On top of a field robot's mast sit a lidar and a satellite antenna. One part carries both. The datum is the mast's axis, at its top face.

- Mast: 40 mm square, with an M8 thread in its axis. The antenna, 46 mm across, has an M8 stud that screws into it through this part; 22 mm of stud.
- A support bracket, 48 mm wide, reaches 66 mm forward, level with the mast's top. It takes two 4.8 mm screws at ±13, 45 forward.
- Lidar: 0.54 kg, 90 mm base, axis 112 mm forward, with three M4 threads on a 64 mm circle in its underside, one of them straight ahead.
- Jolts of 5 g on rough paths; the lidar must stay level.
- Rain, sun and hosing.

Forty a year.

Everything mates in one plane, so a flat plate will do, laser-cut from 5052 with no bend to throw the lidar out of level.

At 5 g the lidar weighs 26 N and hangs 67 mm ahead of the last screws. There, with the screw holes taken off, a plate 52 mm wide and 5 mm thick sees 26 × 67 / (41 × 5² / 6) = 10 MPa. The thickness is there for stiffness, and it still leaves 17 mm of the antenna's stud to go into the mast.

The outline is a 52 mm strip, 2 mm wider than the bracket on each side, which ends in a 90 mm disc that supports the lidar's whole base. The antenna's stud clamps the plate to the mast through a 9 mm hole, and the two screws stop it from turning. The lidar's screws enter from below through 4.5 mm holes. The plate is tumbled and left bare, as 5052 stands the weather.

The model, in OpenSCAD:

```openscad
// Lidar plate.

$fn = 180;

LIDAR_REACH = 112;
LIDAR_D = 90;
LIDAR_PCD = 64;
LIDAR_PLATE_T = 5;
LIDAR_BRACKET_W = 48;
LIDAR_PLATE_SCREWS = [[-13, -45], [13, -45]];
CLEAR = [[3, 3.4], [4, 4.5], [5, 5.5], [6, 6.6], [8, 9]];

function polar(pcd, angles) = [for (a = angles) pcd / 2 * [cos(a), sin(a)]];

LIDAR_SCREWS = polar(LIDAR_PCD, [30, 150, 270]);

module rounded_rectangle(w, h, r) {
    offset(r = r)
        square([w - 2 * r, h - 2 * r], center = true);
}

module holes(d, at = [[0, 0]]) {
    for (p = at)
        translate(p)
            circle(d = d);
}

module plate() {
    linear_extrude(LIDAR_PLATE_T)
        difference() {
            union() {
                translate([0, -LIDAR_REACH / 2])
                    rounded_rectangle(LIDAR_BRACKET_W + 4, LIDAR_REACH + LIDAR_BRACKET_W + 4, 6);
                translate([0, -LIDAR_REACH])
                    circle(d = LIDAR_D);
            }
            translate([0, -LIDAR_REACH])
                holes(lookup(4, CLEAR), LIDAR_SCREWS);
            holes(lookup(8, CLEAR));
            holes(lookup(5, CLEAR), LIDAR_PLATE_SCREWS);
        }
}

plate();
```
